- Brings oil from outside a carriage to a guide rod through a 6 mm felt wick.
- All depths are from the carriage's flank.
- Hole in the flank: M10 x 1 for 14 mm, then 9 mm diameter, opening into a tunnel at 38.5 mm.
- The rod's surface lies at 39.65 mm and moves past at up to 4 m/s; nothing hard may touch it.
- A drive-in ball oiler closes the outer end: 5 mm shank, 4 mm long, head 6 x 1.2 mm.
- Refilled with an oil gun, without dismantling.
- 2,000 a year; oil and light dust.

The wick has to be guided almost to the rod, but the metal must stop short of it. The sleeve therefore reaches 36 mm in, 2.5 mm before the tunnel, and the felt alone bridges the rest.

It is turned from 14 mm hexagon bar of free-cutting steel, so the spanner flats come with the stock, and nickel-plated. The head is 4 mm high. The thread runs only from 2 to 11 mm; beyond it the nose is 8.4 mm across and passes freely through the 9 mm hole.

A 6 mm bore from the nose takes the wick and ends 6 mm below the flank. From there a 5 mm bore leads out through the head. It grips the oiler's shank, and its step stops the wick. A 6.5 mm recess sinks the oiler's head flush, so that it doesn't stand out where the carriage is widest.

The model, in CadQuery:

```python
"""Oiler sleeve. Holds a wick against the rod."""

import math

import cadquery as cq

LEAD_IN = 0.3
OILER_D = 5
OILER_HEAD_H = 1.2
SLEEVE_HEX = 14
SLEEVE_HEAD = 4
SLEEVE_M = 10
SLEEVE_THREAD, SLEEVE_L, SLEEVE_NOSE_D, SLEEVE_RELIEF = 11, 36, 8.4, 2
SLEEVE_SEAT_D = 6.5
WICK_D, WICK_FLOOR = 6, 6


def sleeve_corners():
    """From the nose to the underside of the hexagon, which is z = 0."""
    nose, thread = SLEEVE_NOSE_D / 2, SLEEVE_M / 2
    rise = thread - nose
    return [
        (nose - LEAD_IN, -SLEEVE_L),
        (nose, LEAD_IN - SLEEVE_L),
        (nose, -SLEEVE_THREAD),
        (thread, rise - SLEEVE_THREAD),
        (thread, -SLEEVE_RELIEF - rise),
        (nose, -SLEEVE_RELIEF),
        (nose, 0),
    ]


sleeve = (
    cq.Workplane("XZ")
    .polyline([(0, -SLEEVE_L), *sleeve_corners(), (0, 0)])
    .close()
    .revolve(360, (0, 0, 0), (0, 1, 0))
)

result = (
    cq.Workplane("XY")
    .polygon(6, SLEEVE_HEX / math.cos(math.pi / 6))
    .extrude(SLEEVE_HEAD)
    .union(sleeve)
    .faces("<Z")
    .workplane()
    .hole(WICK_D, SLEEVE_L - WICK_FLOOR)
    .faces(">Z")
    .workplane()
    .cboreHole(OILER_D, SLEEVE_SEAT_D, OILER_HEAD_H, SLEEVE_HEAD + WICK_FLOOR)
)
```
